- Closes the top, front and underside of the cable junction box at the rear of a robot's base, and carries its connector panel.
- Joins a steel tray that forms the back and both sides. The tray is 320 mm over its sides, which are 287 mm high. They are 58 mm deep at the top and 174 mm at the foot, so their front edges lean 22° from upright.
- Connector panel: 310 wide × 284 high, centred on the sloping front, held by M5 screws at 250 × 258 mm with a gasket under it. The hood must provide their threads.
- Connectors and cables behind the panel need an opening at least 270 × 220 mm.
- Load: hands pushing plugs home, and the pull of a 26 mm motor cable.
- Dust and water jets, 0 to 55 °C.
- 1,000 a year.

Roof, front and floor are one strip of 3 mm DC01 sheet, laser-cut and bent twice to a 4 mm inside radius. One blank leaves no seam across the front, where the gasket has to seal. It is 320 mm wide, so it covers the tray's side walls edge to edge and can be welded along them.

The front follows the tray's 22° slope, which turns the connectors up towards whoever plugs them in. Its window is 284 × 232 mm with 10 mm corners. Under the 310 × 284 panel that leaves a flat land for the gasket, 12.7 mm wide at the sides and 25.7 mm at top and bottom, beside the window's broken edges. The screws lie in the wider strips.

An M5 thread cut in 3 mm sheet would have under four turns, and those in soft steel, so the four holes are 6.4 mm and take self-clinching nuts. At 2.9 mm long the nuts have no more turns, but theirs are in hardened steel. The holes are drilled in a jig after bending. The outer edges and the window's are broken by 0.3 mm on both faces. Hands and cables pass through the window during wiring, and its laser-cut edges would cut them if they were left sharp.

CAD program (CadQuery, mm):

```python
"""Junction hood.

The origin is on the robot base's upright axis, level with the underside of its feet; z is up.
The tray's back lies at x = -395, and the sloping front looks toward -x.
"""

import math
import cadquery as cq

EDGE_BREAK = 0.3
BRACKET_X = -395
BRACKET_W = 320
JUNCTION_Z, JUNCTION_TOP_X, JUNCTION_SLOPE, JUNCTION_T, BEND_R = (45, 338), -455, 22, 3, 4
PANEL_WINDOW = (284, 232)
PANEL_PITCH = (250, 258)
CLINCH = (6.4, 0.9, 8.7, 2)  # self-clinching nut M5: shank and body

JUNCTION_HALF = BRACKET_W / 2
JUNCTION_FOOT_X = JUNCTION_TOP_X - (JUNCTION_Z[1] - JUNCTION_Z[0]) * math.tan(math.radians(JUNCTION_SLOPE))
PANEL_FACE = cq.Plane(
    origin=((JUNCTION_TOP_X + JUNCTION_FOOT_X) / 2, 0, sum(JUNCTION_Z) / 2),
    xDir=(0, -1, 0),
    normal=(-math.cos(math.radians(JUNCTION_SLOPE)), 0, math.sin(math.radians(JUNCTION_SLOPE))),
)


def wedge(inset, radius):
    """The hood as a solid block, its top, front and bottom set in, with rounded bends."""
    slope = math.radians(JUNCTION_SLOPE)
    bottom, top = JUNCTION_Z[0] + inset, JUNCTION_Z[1] - inset
    shift = inset / math.cos(slope)
    top_x = JUNCTION_TOP_X - inset * math.tan(slope) + shift
    foot_x = JUNCTION_FOOT_X + inset * math.tan(slope) + shift
    return (
        cq.Workplane("XZ")
        .polyline([(BRACKET_X, top), (top_x, top), (foot_x, bottom), (BRACKET_X, bottom)])
        .close()
        .extrude(JUNCTION_HALF, both=True)
        .edges("|Y and (not >X)")
        .fillet(radius)
    )


def is_rim(edge):
    """Whether a skin of the sheet ends in this edge: not across the thickness, nor along a bend."""
    if edge.Length() < JUNCTION_T + 0.1:
        return False
    return edge.Length() < BRACKET_W - 0.1 or edge.Center().x > BRACKET_X - 0.1


hood = wedge(0, BEND_R + JUNCTION_T).cut(wedge(JUNCTION_T, BEND_R))

window = cq.Sketch().rect(*PANEL_WINDOW).vertices().fillet(10)
hood = hood.cut(cq.Workplane(PANEL_FACE).placeSketch(window).extrude(-2 * JUNCTION_T))

# the window's edges too, since hands and cables pass through it
hood = hood.edges().filter(is_rim).chamfer(EDGE_BREAK)

# clinch nuts
holes = (
    cq.Workplane(PANEL_FACE)
    .rect(*PANEL_PITCH, forConstruction=True)
    .vertices()
    .circle(CLINCH[0] / 2)
    .extrude(-(JUNCTION_T + 1))
)
hood = hood.cut(holes)

result = hood
```
